A trailer's drawbar steers about an upright 10 mm shoulder screw, and two of these bushes carry it, one pressed into each end of a steel sleeve with a 14 mm bore, 25 mm outside and 40 mm long. The sleeve sits in a steel clevis whose inner faces are 44 mm apart. It swings slowly, 65 degrees each way, in mud and rain, and nobody will grease it. Lifting the machine by its front tilts the sleeve on the screw with 40 N m. We need 40 a year.

Slow swinging without grease in the wet suits acetal, which slides dry on steel, takes up little water and can't rust to the screw. At 40 a year the bushes are turned from bar.

The shank is 14 mm long. With one at each end of the sleeve their centres are 26 mm apart, so 40 N m becomes 1.54 kN on each, or 11 MPa over 10 x 14 mm, which acetal stands for a short lift.

The outside is 14.08 mm, a press fit in the 14 mm bore. Pressing closes the bore a little, so it is turned to 10.2 mm to stay free on the screw. The 22 mm flange, 1.5 mm thick, keeps steel off steel and carries the drawbar's weight on the clevis. Two flanges and the sleeve make 43 mm, leaving 1 mm of play in the 44 mm gap for welding scatter and grit. A chamfer leads the shank into the sleeve.

The part in CadQuery (millimetres):

```python
"""Hitch bush."""

import cadquery as cq

IDLER_BORE = 19
HITCH_PIN_D = 10
SLEEVE_BORE = 14
HITCH_FLANGE = 1.5
BUSH_FLANGE = 2
BUSH_L = 10
DRUM_BORE = 15.2
BUSHES = {  # bore, outside (0.08 tight; the flanges are shut in), length, flange, its thickness
    "hitch": (HITCH_PIN_D + 0.2, SLEEVE_BORE + 0.08, 14, 22, HITCH_FLANGE), "wheel": (DRUM_BORE, IDLER_BORE + 0.08, BUSH_L, 26, BUSH_FLANGE)}


def bush(bore, outside, length, flange, thickness):
    """The flange stands on z = 0, the shank points down."""
    return (
        cq.Workplane("XY")
        .circle(outside / 2)
        .extrude(-length)
        .faces("<Z")
        .edges()
        .chamfer(0.5)
        .faces(">Z")
        .workplane()
        .circle(flange / 2)
        .extrude(thickness)
        .faces(">Z")
        .workplane()
        .hole(bore)
        .faces(">Z")
        .edges(cq.selectors.RadiusNthSelector(0))
        .chamfer(0.5)
    )


result = bush(*BUSHES["hitch"])
```
